When a SCARA robot's elbow overruns its range at teaching speed, this piece under the forearm meets the flank of the inner arm and stops it. It stands on a flat aluminium seat with an M8 thread 14 deep, 125 mm from the elbow axis, and carries a bought polyurethane sleeve, 13 inside, 18 outside and 16 long, whose far end is 18 below the seat. The flank touches the sleeve between 13.5 and 18 below the seat, and the joint's peak torque of 73 N m acts there on a lever of 112 mm. Yearly need: 3,000.

The blow is 73 / 0.112 = 650 N, about 16 mm below the seat, so the foot sees some 10 N m. I let an M8 cap screw do most of the work. Its head is 13 mm across and 8 high, just right for the inside of the sleeve, so the post only has to fill the space above it.

That makes a small turned bush in C45: a 9 mm bore, a 13 mm core, and a flange 18 mm across and 2 thick against the seat. From seat to screw head it is 10 mm long. The sleeve slides over core and head together and ends flush with the head. Nothing below holds it up, so it is glued to the core and the flange.

The flange spreads the clamping force to a 9 mm radius. Even 8 kN of preload then keeps the seat closed up to 8 × (9² + 4.5²) / (4 × 9) = 22 N m. The core's end has a 0.5 mm chamfer to lead the sleeve on.

The part in build123d (millimetres):

```python
"""Stop post. With its screw's head it is the core of the J2 buffer; the flange's seat is z = 0."""

from build123d import *

CLEAR = {3: 3.4, 4: 4.5, 5: 5.5, 6: 6.6, 8: 9}
LEAD_IN = 0.5
STOP_HEAD = 13
BUFFER_D = 18
STOP_POST_D = BUFFER_D
STOP_POST_GRIP = 10
STOP_POST_FLANGE = 2


def turned(profile, mode=Mode.ADD, at=(0, 0)):
    """Revolves a list of (radius, z) about the upright through at."""
    section = Face(Wire.make_polygon([(at[0] + r, at[1], z) for r, z in profile]))
    revolve(section, Axis((*at, 0), (0, 0, 1)), mode=mode)


bore, r, core, t = CLEAR[8] / 2, STOP_POST_D / 2, STOP_HEAD / 2, STOP_POST_FLANGE
with BuildPart() as post:
    turned([(bore, 0), (r, 0), (r, -t), (core, -t), (core, LEAD_IN - STOP_POST_GRIP), (core - LEAD_IN, -STOP_POST_GRIP), (bore, -STOP_POST_GRIP)])

result = post.part
```
